The thin front cover of a robot's tower gives way when someone leans on it. A stiffener inside it, 752 mm above the floor, is to lead the push into two posts. x runs rearward, y across from the middle.

- Cover: ABS, 3 mm thick. At 752 mm its inner face is flat at x = -188, with 57 mm corners and gently bowed flanks at y = ±294. For each mm of height the front leans rearward by about 0.2 mm, and the flanks lean inward by 0.07 mm. The cover ends at x = -4.
- Posts: 30 mm square, centred at x = -100, y = ±190. They must not touch the stiffener while nobody pushes, and the cover must draw off forward.
- A tray's front edge stands at x = -118 between the posts.
- Load: 60 N by hand, on the front or on a flank.
- No screws may show outside.
- One for each robot, 60 a year.

A flat web, on edge to the push, is stiff where it matters and needs no mould. I cut it from 3 mm ABS sheet, the cover's own material, so it can be solvent bonded inside and no screw shows. Its outer edge follows the skin with 0.12 mm for the bond at the top face. The edge is cut square and the cover leans, so the gap opens to about 0.7 mm at the underside in front. Thin solvent does not bridge that: the bond needs cement thickened with dissolved ABS, laid as a fillet along the underside.

Across the front the web is 39 mm deep, to x = -148, which clears the tray by 30 mm. A 60 N push midway between the posts bends it with 60 x 350 / 4 = 5,250 N mm. On 3 x 39² / 6 = 760 mm³ that is 6.9 MPa, little for ABS.

At each post it has a step with two faces, one before the post and one beside it, each 0.8 mm clear. A push on the front or on a flank closes that gap and lands on the post. The step is open to the rear, so the cover draws off forward. Behind it the arms taper to 21 mm and end at x = -8, inside the cover.

The part in FreeCAD (millimetres):

```python
"""Top rib. Its underside lies at z = 0, which is 752 above the floor; x and y are the robot's."""

import math
import FreeCAD as App
import Part
from FreeCAD import Vector

SHELL = 3
SIDE_R, FRONT_R, REAR_X = 800, 60, 218
TOWER = [  # height, front face, half width, x of the widest line, rear corner radius
    (200, -225, 337, 0, 42), (338, -221, 327, 6, 42), (476, -217, 317, 12, 42), (614, -211, 307, 18, 42),
    (752, -191, 297, 26, 42), (890, -162, 287, 38, 42), (1028, -150, 280, 44, 44), (1166, -153, 279, 42, 48),
    (1304, -168, 282, 36, 50), (1442, -204, 286, 34, 50), (1580, -255, 290, 34, 50)]
RIBS, RIB_PLAY = {"Top": (752, 40, -8)}, 0.8  # height, depth in front, x of the ends
GLUE = 0.12
POST, POST_X, POST_Y = 30, (-100, 200), 190
INNER_Y, OUTER_Y = POST_Y - POST / 2, POST_Y + POST / 2


def plan(z, front, rear, half, widest, front_r, rear_r, inset):
    """A level section: flat front and back, bowed sides, round corners."""
    side_centre = Vector(widest, half - SIDE_R, z)

    def corner(x, way, r):
        """Start on the flat, middle, and end on the bowed side."""
        cx = x - way * r
        rise = math.sqrt((SIDE_R - inset - r) ** 2 - (cx - widest) ** 2)
        centre = Vector(cx, side_centre.y + rise, z)
        flat = Vector(way, 0, 0)
        out = (centre - side_centre).normalize()
        return centre + flat * r, centre + (flat + out).normalize() * r, centre + out * r

    def other(p):
        return Vector(p.x, -p.y, p.z)

    f0, f1, f2 = corner(front + inset, -1, front_r - inset)
    r0, r1, r2 = corner(rear - inset, 1, rear_r - inset)
    top = Vector(widest, half - inset, z)
    curves = [
        Part.LineSegment(other(f0), f0),
        Part.Arc(f0, f1, f2),
        Part.Arc(f2, top, r2),
        Part.Arc(r2, r1, r0),
        Part.LineSegment(r0, other(r0)),
        Part.Arc(other(r0), other(r1), other(r2)),
        Part.Arc(other(r2), other(top), other(f2)),
        Part.Arc(other(f2), other(f1), other(f0)),
    ]
    return Part.Wire([c.toShape() for c in curves])


def tower(inset):
    sections = [plan(z, front, REAR_X, half, widest, FRONT_R, rear_r, inset) for z, front, half, widest, rear_r in TOWER]
    return Part.makeLoft(sections, True, False, False, 8)


def rib(z, waste):
    """A level web that fits the inside of the skin, and ends at the outline of the waste."""
    # The tower narrows upward here, so the top of the web sets its outline
    level = Part.makePlane(1000, 1000, Vector(-500, -500, z + SHELL))
    web = level.common(tower(SHELL + GLUE)).Faces[0]
    web = web.translated(Vector(0, 0, -z - SHELL))
    points = [Vector(x, y, 0) for x, y in waste]
    web = web.cut(Part.Face(Part.makePolygon(points + points[:1])))
    return web.Faces[0].extrude(Vector(0, 0, SHELL))


def cover_rib(z, deep, end):
    """Bonded into a front cover, it leads a push on the front or on a flank into the front posts."""
    _, face, half_width, widest, _ = next(row for row in TOWER if row[0] == z)
    flank = round(half_width - SIDE_R + math.sqrt(SIDE_R ** 2 - widest ** 2)) - SHELL
    front, post, y = face + SHELL + deep, POST_X[0] - POST / 2 - RIB_PLAY, OUTER_Y + RIB_PLAY
    half = [(front, INNER_Y), (post, INNER_Y), (post, y), (POST_X[0], y), (post + POST, y + 10), (post + POST, flank - 55), (end, flank - 22), (end, 400), (300, 400)]
    return rib(z, half + [(u, -v) for u, v in half[::-1]])


result = cover_rib(*RIBS["Top"])
Part.show(result)
```
